The lever on a tail servo's output turns its rotation into the push and pull of a rod.
- Output: standard 25-tooth spline, 5.9 mm across, 3.9 mm long, with an M3 thread in its end. The servo's housing ends level with the spline's foot and must not be rubbed.
- Rod: its ball screws into a 1.3 mm hole. The pilot wants radii from 8 to 16 mm covered, in steps of 4 mm or less.
- Neutral: the lever must be settable to within 2° of any wanted angle, though one spline tooth is 14.4°.
- Load: 1.23 N m at stall at any of the radii, reversing constantly, without play on the spline.
- Outdoors, -20 to +60 °C.
- One with each servo, 2,000 a year.

Fine setting decides the shape. Four arms at 90° on 25 teeth are each a quarter tooth out of step, so changing arms moves the neutral by 3.6°, and some arm is always within 1.8°.

Each arm has four 1.3 mm holes, from 7.5 to 16.5 mm radius at 3 mm pitch. A rod at the outermost hole pulls with 1.23 / 0.0165 = 75 N. Where the arm leaves the hub it is about 8.4 mm wide and 2.6 mm thick, and the stress there is about 30 MPa. PA6-GF30 bears that, and it moulds the spline in the same shot. Sides and hub have 1° of draft.

The socket is 3.5 mm deep on a 3.9 mm spline, so the hub stays 0.4 mm off the housing. Its flanks are 0.015 mm tight on each tooth, against play, with a 0.5 mm lead-in. A recess 6 mm across takes the M3 screw's head.

The model, in FreeCAD:

```python
"""Cross horn."""

import math
import FreeCAD as App
import Part
from FreeCAD import Vector

EDGE = 0.3  # broken edges and lead-ins
RUN = 0.03
MODULE, TEETH, SHIFT, THINNED = 0.22, 25, 0.7, 0.02  # standard 25-tooth servo spline
SPLINE_D = 5.9
SPLINE_ANGLE = 30
ARMS, HOLES, REACH, TIP, ROOT = 4, 4, 19, 5, 9.6
HORN_T, HUB_D, HUB_H, HORN_BLEND, HUB_BLEND, DRAFT = 2.6, 8.6, 5.7, 1, 0.6, 1
LINK_HOLE, LINK_R, LINK_PITCH = 1.3, 7.5, 3
SOCKET_L, SOCKET_LEAD, SOCKET_GRIP = 3.5, 0.5, 0.015  # the socket's flanks are that much tight on each tooth
HORN_HOLE, HORN_SEAT_D, HORN_SEAT_L = 3.2, 6, 1  # for the M3 horn screw


def polar(r, angle):
    return Vector(r * math.cos(angle), r * math.sin(angle), 0)


def root_d(module, teeth, shift):
    return module * (teeth - 2.5 + 2 * shift)


def toothed(module, teeth, shift, thinned, angle, tip):
    """Involute teeth with round roots; the first tooth points along +x."""
    alpha, pitch = math.radians(angle), module * teeth / 2
    base, root = pitch * math.cos(alpha), root_d(module, teeth, shift) / 2
    foot, top = max(base, root + module / 4), tip / 2
    thick = module * (math.pi / 2 + 2 * shift * math.tan(alpha)) - thinned
    involute = lambda a: math.tan(a) - a
    flank = [(r, thick / (2 * pitch) + involute(alpha) - involute(math.acos(base / r))) for r in (foot, (foot + top) / 2, top)]
    step = 2 * math.pi / teeth
    edges = []
    for middle in (k * step for k in range(teeth)):
        rising, falling = ([polar(r, middle + side * half) for r, half in flank] for side in (-1, 1))
        edges += [
            Part.Arc(*rising).toShape(),
            Part.Arc(rising[2], polar(top, middle), falling[2]).toShape(),
            Part.Arc(*falling[::-1]).toShape(),
            Part.Arc(falling[0], polar(root, middle + step / 2), polar(foot, middle + step - flank[0][1])).toShape(),
        ]
    return Part.Face(Part.Wire(edges))


def outline(z, inset):
    """The outline of the arms at that height, drawn in by the inset."""
    tip_x = REACH - TIP / 2
    lean = math.atan2((ROOT - TIP) / 2, tip_x)
    normal, half = math.pi / 2 - lean, math.pi / ARMS
    # the blend between two arms is centred midway between them
    blend_x = (tip_x * math.sin(lean) + TIP / 2 + HORN_BLEND) / math.sin(lean + half)
    arcs = []
    for turn in (2 * half * k for k in range(ARMS)):
        tip = polar(tip_x, turn) + Vector(0, 0, z)
        arcs.append([tip + polar(TIP / 2 - inset, turn + a) for a in (-normal, 0, normal)])
        blend = polar(blend_x, turn + half) + Vector(0, 0, z)
        arcs.append([blend - polar(HORN_BLEND + inset, turn + a) for a in (normal, half, 2 * half - normal)])
    edges = []
    for arc, following in zip(arcs, arcs[1:] + arcs[:1]):
        edges.append(Part.Arc(*arc).toShape())
        edges.append(Part.LineSegment(arc[2], following[0]).toShape())
    return Part.Wire(edges)


def lead_in(d, size=EDGE):
    """The chamfer at the mouth of a hole that runs from z = 0 downward."""
    return Part.makeCone(d / 2, d / 2 + size, size, Vector(0, 0, -size))


def round_edges(part, z, d):
    """The circular edges of that diameter at that height."""
    return [e for e in part.Edges if isinstance(e.Curve, Part.Circle) and abs(e.Curve.Center.z - z) < 1e-4 and abs(2 * e.Curve.Radius - d) < 1e-4]


slope = math.tan(math.radians(DRAFT))
part = Part.makeLoft([outline(0, 0), outline(HORN_T, HORN_T * slope)], True, True)
hub_top = HUB_D / 2 - (HUB_H - HORN_T) * slope
hub = Part.makeCone(HUB_D / 2, hub_top, HUB_H - HORN_T, Vector(0, 0, HORN_T))
part = part.fuse(hub).removeSplitter()
part = part.makeFillet(EDGE, round_edges(part, HUB_H, 2 * hub_top))
part = part.makeFillet(HUB_BLEND, round_edges(part, HORN_T, HUB_D))

# socket for the standard 25-tooth servo spline, and its lead-in
socket = toothed(MODULE, TEETH, SHIFT, THINNED + SOCKET_GRIP, SPLINE_ANGLE, SPLINE_D + 2 * RUN)
socket.translate(Vector(0, 0, HUB_H - SOCKET_L))
part = part.cut(socket.extrude(Vector(0, 0, SOCKET_L)))
part = part.cut(lead_in(root_d(MODULE, TEETH, SHIFT) - 2 * RUN, SOCKET_LEAD).translated(Vector(0, 0, HUB_H)))

part = part.cut(Part.makeCylinder(HORN_SEAT_D / 2, HORN_SEAT_L))
part = part.cut(Part.makeCylinder(HORN_HOLE / 2, HUB_H))

holes = []
for k in range(HOLES):
    for arm in range(ARMS):
        place = polar(LINK_R + k * LINK_PITCH, 2 * math.pi * arm / ARMS)
        holes.append(Part.makeCylinder(LINK_HOLE / 2, HORN_T + 2, place - Vector(0, 0, 1)))
part = part.cut(holes)

result = part
Part.show(result)
```
